We need the recess that holds the release lever in the edge of a rack door, where a finger reaches in from the side. Datum: x from the door's outer face inward, y from its middle (the free edge is y = -345), z up, in mm.

The 1.5 mm edge skin is open from z = 900 to 1,100, back to x = 100, and round a 45° chamfer at the front. The chamfer runs from x = 59 at the free edge to y = -286 at the outer face, and the opening ends on it at x = 20.5. The skin is folded there to an inside radius of 4 mm. The lever turns on a pin along y at x = 88, z = 1,052. It is 24 wide about y = -325, reaches from z = 964 to 1,081, and stops against a wall at x = 100. Its 5 mm wide hook goes through that wall and needs z = 1,031 to 1,054 while it is threaded in. The lever's bracket is welded to the same wall and pulls on it with 60 N.

Two 25 mm water pipes stand behind, centred on y = -288 at x = 45 and 105. Indoor use; 2,000 a year.

The pipes limit the depth. Their near sides are at y = -300.5, so the pocket's inner wall runs from y = -305 to -303.5 and clears them by 3 mm. That still leaves 8 mm between this wall and the lever.

It is a box in 1.5 mm DC01 steel, open to the side and the chamfer. One laser-cut blank with three folds gives the back wall, the inner wall, the floor and the roof. The remaining corners meet with a small gap and are welded. Steel of the same grade and thickness as the skin welds to it easily, and the whole is powder-coated afterwards.

The floor is at z = 900, so a finger has 64 mm of height below the lever's lower end. The back wall has its face at x = 100, where the lever stops. Its slot is 10 x 28 mm, from z = 1,027 to 1,055, which gives the hook 2.5 mm on each side.

The part in FreeCAD (millimetres):

```python
"""Pocket."""

import math

import FreeCAD as App
import Part
from FreeCAD import Vector

SKIN = 1.5
STILE_R = 4
HALF = 345
LATCH_BEVEL = 59
POCKET_X, POCKET_Y, POCKET_Z = 100, -305, (900, 1100)
LEVER_AT = (88, -325, 1052)
SLOT_W = 10
SLOT_Z = (-25, 3)

(low, high), side = POCKET_Z, SKIN - HALF
bevel = LATCH_BEVEL + SKIN * math.tan(math.pi / 8)  # where the stile's bevel begins, inside its skin
front = bevel + side - POCKET_Y  # where the wall meets the stile's bevel
root, seam = POCKET_X - SKIN, POCKET_Y - 0.2


def prism(points, along):
    """The closed outline through the points, extruded."""
    return Part.Face(Part.makePolygon(points + points[:1])).extrude(along)


def fillet(solid, radius, along, corners):
    """Round the edges that run along a direction from corners of the outline."""
    axis = Vector(along).normalize()
    edges = [
        e for e in solid.Edges
        if abs(e.tangentAt(e.FirstParameter).dot(axis)) > 0.999
        and any(v.Point.distanceToPoint(c) < 1e-4 for v in e.Vertexes for c in corners)
    ]
    return solid.makeFillet(radius, edges)


# "end" is the back wall, at x = 100, with its fold into the inner wall, at y = -305, which is "back"
z = low + SKIN
up = Vector(0, 0, high - low - 2 * SKIN)
end = prism([
    Vector(POCKET_X, side, z),
    Vector(POCKET_X + SKIN, side, z),
    Vector(POCKET_X + SKIN, POCKET_Y + SKIN, z),
    Vector(root - SKIN, POCKET_Y + SKIN, z),
    Vector(root - SKIN, POCKET_Y, z),
    Vector(POCKET_X, POCKET_Y, z),
], up)
end = fillet(end, SKIN, up, [Vector(POCKET_X, POCKET_Y, z)])
end = fillet(end, 2 * SKIN, up, [Vector(POCKET_X + SKIN, POCKET_Y + SKIN, z)])

back = Part.makeBox(
    root - front, SKIN, high - low + 2 * SKIN, Vector(front, POCKET_Y, low - SKIN)
)

# the back wall again, folded into the floor and the ceiling
inward = Vector(0, POCKET_Y - SKIN - side, 0)
channel = prism([
    Vector(root - SKIN, side, low - SKIN),
    Vector(POCKET_X + SKIN, side, low - SKIN),
    Vector(POCKET_X + SKIN, side, high + SKIN),
    Vector(root - SKIN, side, high + SKIN),
    Vector(root - SKIN, side, high),
    Vector(POCKET_X, side, high),
    Vector(POCKET_X, side, low),
    Vector(root - SKIN, side, low),
], inward)
channel = fillet(channel, SKIN, inward, [Vector(POCKET_X, side, z) for z in (low, high)])
channel = fillet(
    channel, 2 * SKIN, inward,
    [Vector(POCKET_X + SKIN, side, z) for z in (low - SKIN, high + SKIN)],
)

z = low - SKIN
up = Vector(0, 0, SKIN)
floor = prism([
    Vector(root, side, z),
    Vector(root, seam, z),
    Vector(front + POCKET_Y - seam, seam, z),
    Vector(bevel, side, z),
], up)
floor = fillet(floor, STILE_R, up, [Vector(bevel, side, z)])
ceiling = floor.translated(Vector(0, 0, high - low + SKIN))

hook_slot = Part.makeBox(
    SKIN, SLOT_W, SLOT_Z[1] - SLOT_Z[0],
    Vector(POCKET_X, LEVER_AT[1] - SLOT_W / 2, LEVER_AT[2] + SLOT_Z[0]),
)
hook_slot = hook_slot.makeFillet(2, [e for e in hook_slot.Edges if e.BoundBox.XLength > SKIN / 2])

result = end.multiFuse([back, channel, floor, ceiling]).cut(hook_slot).removeSplitter()
Part.show(result)
```
